A palletizer lays a card sheet on each full stack. We need the overhead rail that carries the sheet unit's guided air cylinder.

The top frame is 2,300 mm wide. Measured from its left edge, two 80 mm square rails centred at 42 mm butt against the rail's front and rear faces, and it rests on another centred at 2,260 mm.

The cylinder lies along the rail's rear face. Its feet have M8 threads at 105 and 1,390 mm, in pairs 15 mm above and below the centreline. Bolts can come from the front. A cable chain is held on the top face by two M6 screws at 735 mm, 13 mm either side of the middle.

Cylinder and load weigh 25 kg. A sag over 1 mm would tilt the cups. The area is wet. 12 a year.

The rail meets 80 mm square members at both ends, so it is the same size: tube 80 x 80 x 3, stainless 304. It is sawn to 2,296 mm, which leaves 2 mm at each end for a welded lid.

With all 25 kg at the middle of the 2,218 mm span, the moment is 250 x 2,218 / 4 = 139 N m, or about 6 MPa. The sag is 0.3 mm, within the 1 mm allowed.

The cylinder's bolts pass right through the tube. Tightened on bare 3 mm walls, they would draw them in and slacken. So the four holes are 16 mm, through both walls, to take welded sleeves that carry the clamping force.

The cable chain is light, but its nuts can't be reached. Two 9 mm holes in the top wall alone take M6 rivet nuts.

The model, in CadQuery:

```python
"""Placer rail, along Z from its sawn left end, which lies 2 mm inside the top frame's left edge; +Y is up and +X to the rear."""

import cadquery as cq

TOP_SIZE, TOP_WALL, TOP_CORNER = 80, 3, 4.5
CAP_T = 2  # every free tube end is welded shut

OUTER_X = 750
TOP_LEFT = -1550
TOP_RAIL_L = OUTER_X - TOP_LEFT - 2 * CAP_T
RIVET_NUT_D = 9
SHEET_TRAVEL = 1025
PLACER_X = -1315
RODLESS_END = 40
RODLESS_SLIDE = 220
SLEEVE_D = 16
RODLESS_L = SHEET_TRAVEL + RODLESS_SLIDE + 2 * RODLESS_END
RODLESS_X = PLACER_X + SHEET_TRAVEL / 2
RODLESS_SCREWS = (RODLESS_L - RODLESS_END, 30)
CARRIER_SCREWS = 26
PLACER_CARRIER_X = -815


def rounded_bar(size, corner, length):
    return cq.Workplane("XY").rect(size, size).extrude(length).edges("|Z").fillet(corner)


rail = rounded_bar(TOP_SIZE, TOP_CORNER, TOP_RAIL_L).cut(
    rounded_bar(TOP_SIZE - 2 * TOP_WALL, TOP_CORNER - TOP_WALL, TOP_RAIL_L)
)

# Sleeve holes for the rodless cylinder, through both side walls
sleeve_holes = (
    cq.Workplane("YZ", origin=(0, 0, RODLESS_X - TOP_LEFT - CAP_T))
    .rarray(RODLESS_SCREWS[1], RODLESS_SCREWS[0], 2, 2)
    .circle(SLEEVE_D / 2)
    .extrude(TOP_SIZE, both=True)
)

# Rivet nut holes for the carrier, in the top wall only
rivet_nut_holes = (
    cq.Workplane("XZ", origin=(0, TOP_SIZE / 2, PLACER_CARRIER_X - TOP_LEFT - CAP_T))
    .pushPoints([(-CARRIER_SCREWS / 2, 0), (CARRIER_SCREWS / 2, 0)])
    .circle(RIVET_NUT_D / 2)
    .extrude(TOP_WALL)
)

result = rail.cut(sleeve_holes).cut(rivet_nut_holes)
```
